- Closes the big end of a pump's connecting rod round the crankpin, so that the rod can be fitted to a one-piece crankshaft.
- Datum: the crankpin's axis; the joint with the rod passes through it.
- Crankpin: hardened steel, Ø31.95 mm, 22 mm between webs, with 2 mm radii at both ends; 940 rpm.
- Rod: aluminium, with two M6 threads 21.5 mm to each side of the axis. Round each is a recess for a hollow dowel, 8 mm outside and 8 mm long, half of it in each piece.
- The 3.4 kN delivery push goes into the rod's half. This piece sees only the return pull, below 0.5 kN.
- Keep within 38 mm of the axis, screw heads included.
- Splashed oil, no pressure feed.
- 9,000 a year, three per pump.

The load is light, but the bore must be truly round with the rod's half. So the cap is die-cast in A380 like the rod, screwed to it over the dowels, and bored to 32 mm together with it. The two then stay a pair.

The alloy runs directly on the hardened pin. The cap is 21.5 mm wide, which leaves 0.5 mm between the webs, and the bore's mouths are chamfered to clear the pin's radii.

The dowel holes are 7.98 mm across, so the dowels stay pressed in the cap when it is taken off. They are 5 mm deep for 4 mm of dowel, so the joint closes first.

Two 12 mm bosses, 13 mm high, carry the screws. A 3 mm hole through the crown lets splashed oil in on the unloaded side.

The part in OpenSCAD (millimetres):

```openscad
// Rod cap. Two dowel sleeves locate it; it is bored screwed to its rod, and the two stay a pair.

$fn = 96;
eps = 0.01;

DRAFT = 1.5;  // of the die castings
M6_CLEAR = 6.6;
BIG_END = 32;
CRANKPIN_W = 22;
CRANKPIN_R = 2;
BIG_END_D = 42;
BIG_END_W = CRANKPIN_W - 0.5;
ROD_BOLT_Y = 21.5;
ROD_BOSS_D = 12;
CAP_BOSS_L = 13;
OIL_HOLE = 3;
DOWEL_D = 8;
DOWEL_DEEP = 5;
DOWEL_FIT = 0.02;
ROD_BOLTS = [[-ROD_BOLT_Y, 0], [ROD_BOLT_Y, 0]];

side = BIG_END_W / 2;
lean = BIG_END_W * tan(DRAFT);
mouth = BIG_END + 2 * CRANKPIN_R + 0.4;  // the chamfers clear the crankpin's radii
land = side - (mouth - BIG_END) / 2;

// Round pieces on the axes of the rod's screws, from x towards +x.
module at_bolts(diameter, length, x = 0) {
    for (p = ROD_BOLTS)
        translate([x, p[0], p[1]])
            rotate([0, 90, 0])
                cylinder(d = diameter, h = length);
}

// half a disc, on the +x side of the joint
module half_disc() {
    rotate([0, 0, -90])
        rotate_extrude(angle = 180)
            polygon([
                [0, -side],
                [(BIG_END_D - lean) / 2, -side],
                [BIG_END_D / 2, 0],
                [(BIG_END_D - lean) / 2, side],
                [0, side]
            ]);
}

// the big end's bore, with a 45 degree chamfer at each mouth
module bore() {
    rotate_extrude()
        polygon([
            [0, -side - eps],
            [mouth / 2 + eps, -side - eps],
            [BIG_END / 2, -land],
            [BIG_END / 2, land],
            [mouth / 2 + eps, side + eps],
            [0, side + eps]
        ]);
}

module cap() {
    difference() {
        union() {
            half_disc();
            at_bolts(ROD_BOSS_D, CAP_BOSS_L);
        }
        bore();
        rotate([0, 90, 0])
            cylinder(d = OIL_HOLE, h = BIG_END_D);  // feeds the crankpin on its unloaded side
        at_bolts(M6_CLEAR, CAP_BOSS_L + 2 * eps, -eps);
        at_bolts(ROD_BOSS_D + 0.5, BIG_END_D, CAP_BOSS_L);  // seats of the screw heads
        at_bolts(DOWEL_D - DOWEL_FIT, DOWEL_DEEP + eps, -eps);
    }
}

cap();
```
